The rear left leg of a 2.8 kg drone joins the body to the left skid. Sizes are x outboard from the aircraft's centre plane, z up from the ground, and y forward from the rear face of the bracket that carries the leg.
- Bracket: a flat face at y = 0 with 3.4 mm holes at x 44 and 55, z 200. It ends at x 60.
- Rail: a 10 mm tube along y at x 30, z 202, which passes through the leg.
- Skid: a 10 mm tube with its centre at x 167.8, y −5.5, z 9. Its front end is toed outward by 6.9 degrees. It slides in lengthwise and is glued.
- Load: a 3 g landing puts 41 N on the skid, up to two thirds of it on this leg.
- The battery begins at y −18.
- Light weight matters. Outdoor use.
- 10 a year.

Two thirds of 41 N is 27 N at the foot, about 104 mm outboard of the root: 2.8 N m. The moment grows steadily inward, so the leg should too.

I sinter it in PA12. For ten a year that needs no tool, and the thickness can change freely. The main member is a 9 mm deep bow of 135 mm radius that comes down steeply at the foot, where bending is small. It is 8 mm thick there and 11 mm from x 106 inward. Alone, it would see about 20 MPa at the root. A 4 × 10 mm chord above it, a strut and a 2 mm web share that load and stiffen the inner half.

The root lies flat on the bracket with two 3.4 mm holes, and a 10.3 mm bore lets the rail through. The foot is a 12 mm long claw, turned to the skid's angle. Its 8 mm mouth faces inboard and is narrower than the skid, so the tube cannot drop out sideways.

The model, in build123d:

```python
"""Rear left leg. Outboard is -x; y = 0 is the middle of its thickness, 5.5 mm behind the bracket's rear face."""

import math
from build123d import *

M3_CLEAR = 3.4
RAIL_D = 10
RAIL_X = 30
RAIL_Z = 202
PRINT_PLAY = 0.3
RAIL_BORE = RAIL_D + PRINT_PLAY
SKID_Z = 9
FOOT_T = 12
CLAW_MOUTH = 8
LEG_T, LEG_W, LEG_EDGE_R = 8, 9, 1.5
REAR_ROOT_T, ROOT_TAPER, WEB_T = 11, (106, 130), 2  # the rear pair takes two thirds of a landing, and thickens toward its root
REAR_CHORD = (4, 10)
REAR_LEG_Y, FRONT_LEG_Y = -40, 109
REAR_BOW, FRONT_BOW = (42, 58, 135), (22, 28, 165)  # centre x, centre z, radius: the front pair stands wider, so the skids toe outward
REAR_KNEE = (49, 15)
STRUT_ANGLE, STRUT_LEAN, STRUT_W, MERGE_ANGLE, ROOT_LAP = 67, 4, 8, 28, 4
ANKLE = [(-8, 4), (8, 4), (5, 17), (-4, 17)]
LEG_ROOT = [(30, 193), (30, 205), (55, 205), (58, 207.5), (62, 207.5), (64, 188), (46, 188)]
CHORD_START = (60, 205.7)
LEG_SCREWS = [(44, 200), (55, 200)]


def polar(r, angle, centre=(0, 0)):
    return (centre[0] + r * math.cos(math.radians(angle)), centre[1] + r * math.sin(math.radians(angle)))


def foot_x(bow):
    return bow[0] + math.sqrt(bow[2] ** 2 - (bow[1] - SKID_Z) ** 2)


TOE = math.degrees(math.atan2(foot_x(FRONT_BOW) - foot_x(REAR_BOW), FRONT_LEG_Y - REAR_LEG_Y))


def leg(bow, knee_angle, knee_out, chord, root_t):
    """A starboard leg, in its place but for y."""
    centre, radius = bow[:2], bow[2]
    foot = (foot_x(bow), SKID_Z)
    knee, merge = polar(radius + knee_out, knee_angle, centre), polar(radius + (LEG_W - chord[0]) / 2, MERGE_ANGLE, centre)
    strut, under_knee = polar(radius, STRUT_ANGLE, centre), polar(radius, knee_angle, centre)
    strut_x, root_x = strut[0] + STRUT_LEAN, LEG_ROOT[-1][0] + ROOT_LAP
    strut_top = (strut_x, CHORD_START[1] + (knee[1] - CHORD_START[1]) * (strut_x - CHORD_START[0]) / (knee[0] - CHORD_START[0]))
    root = (root_x, centre[1] + math.sqrt(radius**2 - (root_x - centre[0]) ** 2))
    thickened = root_t > LEG_T
    bars = []
    for start, thick in [(foot, LEG_T)] + [(under_knee, root_t)] * thickened:
        with BuildPart() as bar:
            with BuildSketch(Plane.XZ):
                with BuildLine() as spine:
                    RadiusArc(start, root, -radius)
                SlotArc(spine.wire(), LEG_W)
            extrude(amount=thick / 2, both=True)
            fillet(bar.edges().filter_by(GeomType.CIRCLE), LEG_EDGE_R)
        bars.append(bar.part)
    with BuildPart() as part:
        add(bars)
        with BuildSketch(Plane.XZ):
            for a, b in ((CHORD_START, knee), (knee, merge), (knee, under_knee)):
                with Locations(((a[0] + b[0]) / 2, (a[1] + b[1]) / 2)):
                    SlotCenterToCenter(math.dist(a, b), chord[0], math.degrees(math.atan2(b[1] - a[1], b[0] - a[0])))
            with Locations(((strut[0] + strut_top[0]) / 2, (strut[1] + strut_top[1]) / 2)):
                Rectangle(math.dist(strut, strut_top), STRUT_W, rotation=STRUT_ANGLE)
        extrude(amount=chord[1] / 2, both=True)
        if thickened:
            with BuildSketch(Plane.XZ):
                Polygon(root, strut, strut_top, CHORD_START, align=None)
            extrude(amount=WEB_T / 2, both=True)
            with BuildSketch():
                Polygon((ROOT_TAPER[0], root_t / 2), (ROOT_TAPER[1], LEG_T / 2), (2 * radius, LEG_T / 2), (2 * radius, root_t), (ROOT_TAPER[0], root_t), align=None)
                mirror(about=Plane.XZ)
            extrude(amount=RAIL_Z, dir=(0, 0, 1), mode=Mode.SUBTRACT)
        with BuildSketch(Plane.XZ):
            Polygon(*reversed(LEG_ROOT), align=None)
            with Locations((RAIL_X, RAIL_Z)):
                Circle(SKID_Z)
        extrude(amount=root_t / 2, both=True)
        with Locations(*[Pos(x, 0, z) * Rot(90, 0, 0) for x, z in LEG_SCREWS]):
            Hole(M3_CLEAR / 2)
        with Locations(*[Pos(RAIL_X, 0, RAIL_Z) * Rot(a, 0, 0) * Pos(0, 0, root_t / 2) for a in (90, -90)]):
            CounterSinkHole(RAIL_BORE / 2, RAIL_BORE / 2 + 0.5, root_t / 2, 90)
        eye = Pos(foot[0], 0, foot[1]) * Rot(0, 0, -TOE) * Rot(90, 0, 0)
        with BuildSketch(eye):
            Circle(SKID_Z)
            Polygon(*ANKLE, align=None)
        extrude(amount=FOOT_T / 2, both=True)
        with Locations(*[eye * Rot(a, 0, 0) * Pos(0, 0, FOOT_T / 2) for a in (0, 180)]):
            CounterSinkHole(RAIL_BORE / 2, RAIL_BORE / 2 + 0.5, FOOT_T / 2, 90)
        with Locations(eye):  # the foot is a claw, open inboard
            Box(2 * SKID_Z, CLAW_MOUTH, FOOT_T, align=(Align.MAX, Align.CENTER, Align.CENTER), mode=Mode.SUBTRACT)
    return part.part


result = mirror(leg(REAR_BOW, *REAR_KNEE, REAR_CHORD, REAR_ROOT_T), Plane.YZ)
```
